A breaker's toggle works its crossbar through a pair of short links, one on each side of the main spring. This is one of them; both sides use the same part, 80,000 a year in all.

- It joins two 3 mm pins, 11 mm apart. The knee pin is held fast by the upper links. The other pin turns in the crossbar, and nothing else keeps it in place.
- Sideways, measured from the pole's middle, the crossbar reaches 4.7 mm and the upper link begins at 6.4 mm.
- With the breaker open, the knee end rests on a steel edge 3.8 mm from the knee pin's axis. The link's angle to that edge varies.
- If a contact has welded and the handle is forced, each link is pulled with an estimated 220 N.
- It is greased once, for 5,000 changeovers.

One pin must turn in this link and the other must be held by it, so the two holes differ. The knee's is reamed to 3.1 mm and runs free. The crossbar's is 2.97 mm, and the pin is pressed in, which saves clips for which there is no room.

The gap between crossbar and upper link is 1.7 mm, so the link is flat and 1.5 mm thick. It is 7.5 mm wide. Beside the larger hole that leaves (7.5 - 3.1) x 1.5 = 6.6 mm², and 220 N gives 33 MPa, well within S355. The bearing pressure on the pin is 220 / (3 x 1.5) = 49 MPa.

The ends are round about the pins. The knee therefore rests on its edge at the same height whatever the link's angle.

The link is pierced and blanked at one stroke. It is blackened and oiled, since blackening hardly changes the reamed holes.

The part in build123d (millimetres):

```python
"""Lower link, from the knee pin's axis; X from the middle of the link's own thickness, not from the pole's."""

from build123d import *

PRESS = 0.03  # a punched or sintered hole is this much under the pin that is pressed into it
LINK_T = 1.5
LINK_W = 7.5
PIN_D = 3
PIN_HOLE = 3.1
LOWER_L = 11
LOWER_HOLES = [(0, PIN_HOLE), (LOWER_L, PIN_D - PRESS)]  # place and size
CUT = Mode.SUBTRACT

with BuildPart() as link:
    with BuildSketch(Plane.YZ):
        with Locations((LOWER_L / 2, 0)):
            SlotCenterToCenter(LOWER_L, LINK_W)
        for at, d in LOWER_HOLES:
            with Locations((at, 0)):
                Circle(d / 2, mode=CUT)
    extrude(amount=LINK_T / 2, both=True)

result = link.part
```
